Please design the underside of a toy's press knob. Zero height is the top face of the stem it sits on; sizes are in mm.

The stem's radius is 11.0 at zero and 11.2 at -12. A 6 x 2 steel strip ends flush with the stem's top, on the axis, and pushes up with as much as 200 N. The knob's cap comes down from above. Its ribs cross the axis and end at +2. Its two screw bosses, on radius 6.1, taper from 6.2 across at the root to 5.9 at their ends, which reach the stem's top at zero. Its rim has an inside radius of 29.8 from -4 up to a step at -2.

The knob travels down 18. A fixed bead round the stem, of radius 16, then has its top at -15 on this scale, so fingers are at risk there. A child presses up to 31 off the axis. The quantity is 100,000 a year.

This part closes the cap from below, holds the knob straight on the stem and backs up the strip. It is an ABS injection moulding, about 2 mm thick, gated at the rim where the cap hides the mark.

A socket 12 mm deep, with 0.1 mm of clearance a side, resists the tilt of an off-centre push. The 2 mm floor lies between the stem's top and the cap's ribs. The strip bears on it right under their crossing, so the thrust passes straight into the cap. Two 6.5 mm holes let the cap's bosses through, which also keys the parts together.

From the neck, a shallow cone runs out to a rim of 29.45 mm radius that sits in the cap's step. The neck's end is bevelled from 11.8 to 13 mm radius, to push a finger outward. The bevel alone isn't enough: with the bead at -15, the neck would close to 3 mm above it and could crush a finger there. At full press the gap must be at least 12 mm, so 9 mm would be missing. The designers of the stem, the strip and the return spring are therefore asked to make each 10 mm longer. That lifts the knob by as much, puts the bead's top at -25 and leaves a gap of 13 mm, of which 1 mm is for tolerances and the give of the stop. The stem's top 12 mm stays as it is. Its taper runs on below, so the guides round the stem are to open by 0.17 mm a side. The model's NECK_Z, KNOB_Z and STEM_Z are the lifted heights; this part must not go on a shorter stem.

The model, in FreeCAD:

```python
"""Knob base. Its origin is at the neck's lower end, so the brief's zero, the stem's top, is at z = 12."""

from math import cos, radians, sin, tan

import FreeCAD as App
import Part
from FreeCAD import Vector

WALL = 2
RIB = 1.2
ROOT = 0.5
DRAFT = 1
PLAY, GAP, LUG_GAP = 0.25, 0.1, 0.15  # a side: running fits; fixed seats; tabs and bosses
NECK_Z = 171.5  # at full press, 18 lower, the neck is 13 above the bead
KNOB_Z = 179.5
STEM_Z = 183.5
BOSS_D = 6.2
KNOB_SCREWS, KNOB_SCREW_R = 2, 6.1  # stem to knob cap, from inside the stem
KNOB_R = 31
STEM_R, FLARE_R, FLARE_H = 11.2, 13, 2.5


def lean(height):
    return abs(height) * tan(radians(DRAFT))


def stem_r(z):
    """The tapered stem's radius at a height above the table that the toy stands on, with the knob up."""
    return STEM_R + (NECK_Z - z) * tan(radians(DRAFT))


def section(*corners):
    """A polygon in the XZ plane; a third number rounds that corner. The first corner is sharp."""
    points = [Vector(corner[0], 0, corner[1]) for corner in corners]
    edges = []
    last = points[0]
    for i in range(1, len(corners)):
        point = points[i]
        if len(corners[i]) == 3:
            radius = corners[i][2]
            back = (points[i - 1] - point).normalize()
            ahead = (points[(i + 1) % len(points)] - point).normalize()
            inward = (back + ahead).normalize()
            half = back.getAngle(ahead) / 2
            start = point + back * (radius / tan(half))
            middle = point + inward * (radius / sin(half) - radius)
            end = point + ahead * (radius / tan(half))
            edges.append(Part.LineSegment(last, start).toShape())
            edges.append(Part.Arc(start, middle, end).toShape())
            last = end
        else:
            edges.append(Part.LineSegment(last, point).toShape())
            last = point
    edges.append(Part.LineSegment(last, points[0]).toShape())
    return Part.Face(Part.Wire(edges))


def revolved(*corners):
    """Revolves a half section of (radius, height) corners about z."""
    return section(*corners).revolve(Vector(0, 0, 0), Vector(0, 0, 1), 360)


rim_r, rim_z, floor = KNOB_R - RIB - PLAY - GAP, KNOB_Z - NECK_Z, STEM_Z - NECK_Z
knob = revolved(
    (STEM_R + GAP, 0), (STEM_R + GAP + ROOT, 0), (FLARE_R, FLARE_H, 3), (FLARE_R + lean(floor), floor, 1.5), (rim_r - 1, rim_z), (rim_r, rim_z),
    (rim_r, rim_z + WALL), (rim_r - 0.9, rim_z + WALL), (FLARE_R + 1, floor + WALL, 3), (0, floor + WALL), (0, floor),
    (stem_r(STEM_Z) + GAP, floor, ROOT),
)
for i in range(KNOB_SCREWS):  # the cap's bosses pass here
    angle = radians(90 + i * 360 / KNOB_SCREWS)
    centre = Vector(KNOB_SCREW_R * cos(angle), KNOB_SCREW_R * sin(angle), floor)
    knob = knob.cut(Part.makeCylinder(BOSS_D / 2 + LUG_GAP, WALL, centre))

result = knob
Part.show(result)
```
